Three leads of 6, 3 and 2.5 mm climb through a hollow steel post to a robot's head, and they need a smooth way past the cut holes at both ends. With the underside of the lowest steel tube as zero, the leads enter there and leave at the head's floor, whose top is at 551.5 mm. The holes in between are 16.5 mm across, apart from one of 16.3 mm in the sheet just under the head's floor, and the post is 17 mm clear at its narrowest. The leads are pulled through before their plugs are fitted. Indoors, 500 a year.

Standard 16 mm PVC conduit passes every hole and leaves 0.5 mm on each side inside the post. Its 13 mm bore holds the three leads, 11.5 mm across even when they lie side by side, with some room for pulling. A grommet at each hole would guard the edges too, but some of these holes are closed in once the frame is welded.

I saw it to 561.5 mm, so it stands 5 mm out at each end and the leads never touch a steel edge. It slides in from above after the frame is painted. The 16.3 mm hole near the top fits it most closely, and a little adhesive there keeps it from dropping. It carries no load, so the stock wall of 1.5 mm is enough, and it needs no work beyond two saw cuts and a scrape round both ends, inside and out, since the saw leaves burrs that would scratch the leads.

CAD program (build123d, mm):

```python
"""Conduit, upright. z = 0 is its lower end, 5 mm below the underside of the lowest steel tube."""

from build123d import *

T_PANEL = 1.52
FRAME_Z0 = 357
FRAME_TOP = 907
CONDUIT_D = 16
CONDUIT_WALL = 1.5
CONDUIT_PROUD = 5
HEAD_Z = FRAME_TOP + T_PANEL
CONDUIT_L = HEAD_Z - FRAME_Z0 + 2 * CONDUIT_PROUD
ON_FOOT = (Align.CENTER, Align.CENTER, Align.MIN)
d = CONDUIT_D
bore = CONDUIT_D - 2 * CONDUIT_WALL
length = CONDUIT_L

with BuildPart() as tube:
    Cylinder(d / 2, length, align=ON_FOOT)
    Hole(bore / 2)

result = tube.part
```
